Background: an upright wire bar, 2.5 in diameter, swings about an upright axis to lock a box. One catch must hold it at both ends of its swing. Datum: that axis, with a centre line halfway between the bar's two rest positions; millimetres.

- The bar's centre runs at radius 47. Its rest positions lie 25 degrees either side of the centre line, and it travels the long way round between them.
- The catch hangs under a flat face on two M3 screws on the centre line, 72 and 108 from the axis.
- Below that face 11.75 is free, before the bar's lower arm passes.
- At one rest position the bar is reached through a window 6 wide and 8 high. It runs from 44.75 to 50.75 from the axis, and from 1.5 above the flat face to 6.5 below it.
- Holding force: a few newtons, released by a finger.
- No lubricant; must not scratch the wire or shed metal. Dried at 60 °C.
- Needed: 200 a year.

The rest positions are mirror images about the centre line, so one flat piece with two springy jaws serves both. Acetal slides dry on steel and bends without set at modest strain. Laser cutting it from 5 mm sheet needs no mould for 200 a year.

Each jaw lies along the tangent of the bar's path, just outside it, and meets the bar at its free end. The face is drawn 0.5 mm into the bar, so the jaw presses as long as the bar rests there. A barb must be passed to leave, drawn 0.6 high and 0.48 once its tip is rounded.

The jaws taper from 3.1 at the root to 1.9 at the tip, which spreads the bending. At rest the bar bears on the barb's flank and bends the jaw about 0.65, which over 19.2 mm strains the root about 1.5 x 3.1 x 0.65 / 19.2² = 0.8%. Passing the barb's tip bends it 0.98 and strains the root about 1.5 x 3.1 x 0.98 / 19.5² = 1.2% for a moment, still modest for acetal. The jaw in use stays strained, so creep and holding force need a test.

A 6 mm neck joins the jaws to a 12 mm stem with two 3.2 holes.

The model, in FreeCAD:

```python
"""Bail catch. A stem along y with two tapered jaws, each tangent to the bar's path.

The origin is midway between the two screws, 90 from the bar's axis; y runs along the centre line, away from that axis.
The top, z = 5, lies against the flat face.
"""

from math import acos, cos, degrees, radians, sin, tan
import FreeCAD as App
import Part
from FreeCAD import Vector

WIDTH = 391
SHEET_R = 2
WIRE_D = 2.5
BAIL_X = 192
BAIL_R = 47
SHUT = -222  # the arms' heading when shut
PARK_DEPTH = 3.2
PARKED = degrees(acos((WIDTH / 2 - PARK_DEPTH + WIRE_D / 2 - BAIL_X) / BAIL_R))  # the arms' heading when parked
SWING = PARKED - SHUT
CATCH_T, STEM_W, NECK_W, NECK_R = 5, 12, 6, 1
JAW_TIP, JAW_ROOT, JAW_BITE = 1.9, 3.1, 0.5
BARB_AT, BARB_L, BARB_H, BARB_R = 1, 1.6, 0.6, 0.5
CATCH_R, CATCH_PITCH, CATCH_HOLE = 90, 36, 3.2  # its two screws: their middle from the bail's axis, pitch and holes
JAW_ANGLE = 180 - SWING / 2


def mirrored(half):
    """Corners (u, v) or (u, v, radius), followed by their mirror image about u = 0."""
    return half + [(-u, *rest) for u, *rest in reversed(half)]


def outline(corners):
    """A polygon, counter-clockwise; a corner's third number is its radius."""
    points = [Vector(corner[0], corner[1], 0) for corner in corners]
    bends = []  # each corner's point, or the start, middle and end of its arc
    for i, point in enumerate(points):
        if len(corners[i]) < 3:
            bends.append([point])
            continue
        radius = corners[i][2]
        back_way = (points[i - 1] - point).normalize()
        onward = (points[(i + 1) % len(points)] - point).normalize()
        half_angle = back_way.getAngle(onward) / 2
        reach = radius / tan(half_angle)
        inward = (back_way + onward).normalize()
        bends.append([point + back_way * reach,
                      point + inward * (radius / sin(half_angle) - radius),
                      point + onward * reach])
    edges = []
    for i, bend in enumerate(bends):
        edges.append(Part.LineSegment(bends[i - 1][-1], bend[0]).toShape())
        if len(bend) == 3:
            edges.append(Part.Arc(*bend).toShape())
    return Part.Face(Part.Wire(edges))


a, face, tip = radians(JAW_ANGLE), BAIL_R + WIRE_D / 2 - JAW_BITE, BARB_AT + BARB_L / 2
back = face + JAW_TIP
barbed_end = [(tip - BARB_L, face), (BARB_AT, face - BARB_H, BARB_R), (tip, face), (tip, back, BARB_R)]
jaw = [(u * cos(a) + v * sin(a), v * cos(a) - u * sin(a) - CATCH_R, *radius) for u, v, *radius in barbed_end]
crotch, neck = [v / cos(a) - CATCH_R for v in (back - JAW_ROOT, back - NECK_W / 2 * sin(a))]
stem = [(NECK_W / 2, neck, NECK_R), (NECK_W / 2, neck + NECK_W / 2, SHEET_R),
        (STEM_W / 2, neck + STEM_W, SHEET_R), (STEM_W / 2, (CATCH_PITCH + STEM_W) / 2, SHEET_R)]
catch = outline([(0, crotch, SHEET_R), *mirrored(jaw + stem)]).extrude(Vector(0, 0, CATCH_T))
for y in (-CATCH_PITCH / 2, CATCH_PITCH / 2):
    catch = catch.cut(Part.makeCylinder(CATCH_HOLE / 2, CATCH_T, Vector(0, y, 0)))

result = catch
Part.show(result)
```
